Two identical pieces, set face to face on one shaft, make up a pulley that drives a 25 mm wide belt with 3 mm round teeth (HTD 3M) by 84 mm a turn and keeps it from running off sideways. The shaft's seat is 17.03 mm across, a collar limits the pair to 15.5 mm from the middle, and the pocket round them is 35 mm high and 34 mm wide, with 3 mm corner radii. Together they pass on 3.2 N m under a belt pull of up to 780 N, in dusty indoor air, and 8,000 pieces are needed a year.

A feed of 84 mm at a 3 mm pitch asks for 28 teeth. Pressing from powder gives their round grooves directly, and 8,000 a year pays for the die. A flange at one end only lets each piece leave the die along its axis.

The flange is 31.5 mm across. It stands 1.6 mm above the belt's back and clears the pocket by about 1 mm at its rounded corners. Beyond the belt's cords its face leans away by 12 degrees, so a wandering belt edge is led back. The pair leaves 26 mm for the 25 mm belt.

Two dogs, 1.2 mm high, mesh with those of the other half and keep the teeth in line across the joint. Their 10-degree flanks let them leave the punch and find each other.

The bore is sized to 17 mm after sintering, for a press fit of 0.03 mm. About 3.2 mm of metal remains under the grooves.

The model, in build123d:

```python
"""Pulley half. About z, the pulley's middle on z = 0; stock is what the core rod leaves in the bore for sizing."""

import math
from build123d import *

DOWN = (Align.CENTER, Align.CENTER, Align.MAX)
BELT_PITCH = 3
BELT_W = 25
BELT_LAND = 0.38
TEETH = 28
FEED = TEETH * BELT_PITCH  # a turn
PITCH_R = FEED / (2 * math.pi)
PULLEY_R = PITCH_R - BELT_LAND
GROOVE_DEEP, GROOVE_R, GROOVE_FLANK, TIP_R = 1.28, 0.92, 9, 0.25  # HTD 3M groove: round root, flank angle, rounded tips
PULLEY_W, PULLEY_BORE = BELT_W + 1, 17  # between the flanges
FLANGE_D, FLANGE_T, FLANGE_FLARE = 31.5, 2.5, 12  # beyond the cords its face turns away from the belt by this angle
FLANGE_Y = PULLEY_W / 2 + FLANGE_T
DOG_H, DOG_DRAFT, DOG_PLAY = 1.2, 10, 0.01  # two dogs on each half of a pulley keep the teeth in line
LEAD_IN = 0.3


def belt_groove():
    """One groove for a tooth of the belt, open toward +x, with its mouth on x = 0."""
    flank = math.radians(GROOVE_FLANK)
    x, y = GROOVE_R - GROOVE_DEEP - GROOVE_R * math.sin(flank), GROOVE_R * math.cos(flank)
    mouth = y - x * math.tan(flank)
    with BuildSketch() as groove:
        with BuildLine():
            Polyline((x, y), (0, mouth), (0, -mouth), (x, -y))
            ThreePointArc((x, -y), (-GROOVE_DEEP, 0), (x, y))
        make_face()
    return groove.sketch


def pulley_section():
    with BuildSketch() as section:
        Circle(PULLEY_R)
        with PolarLocations(PULLEY_R, TEETH):
            add(belt_groove(), mode=Mode.SUBTRACT)
        fillet([v for v in section.vertices() if math.hypot(v.X, v.Y) > PULLEY_R - 0.01], TIP_R)
    return section.sketch


stock = 0.0

rim, bore_r, belt_y = FLANGE_D / 2, PULLEY_BORE / 2, PULLEY_W / 2
flare = (rim - PITCH_R) * math.tan(math.radians(FLANGE_FLARE))
gap = DOG_H / 2 * math.tan(math.radians(DOG_DRAFT)) + DOG_PLAY
with BuildPart() as half:
    extrude(Plane.XY.offset(-DOG_H / 2) * pulley_section(), amount=belt_y + DOG_H / 2, dir=(0, 0, 1))
    with BuildSketch(Plane.XZ):
        Polygon((0, belt_y), (PITCH_R, belt_y), (rim, belt_y + flare), (rim, FLANGE_Y), (0, FLANGE_Y), align=None)
    revolve(axis=Axis.Z)
    with BuildSketch(Plane.XY.offset(-DOG_H / 2)):  # room for the other half's dogs
        with PolarLocations(0, 2), Locations((-gap, -gap)):
            Rectangle(rim, rim, align=Align.MIN)
        Circle(bore_r / 2, mode=Mode.SUBTRACT)
    extrude(amount=DOG_H, taper=DOG_DRAFT, mode=Mode.SUBTRACT)
    Cylinder(bore_r - stock, 2 * FLANGE_Y, mode=Mode.SUBTRACT)
    with Locations((0, 0, FLANGE_Y)):  # lead-in, with a land for the punch's edge
        Cone(bore_r + LEAD_IN / 2, bore_r + 1.5 * LEAD_IN, LEAD_IN, align=DOWN, mode=Mode.SUBTRACT)

result = half.part
```
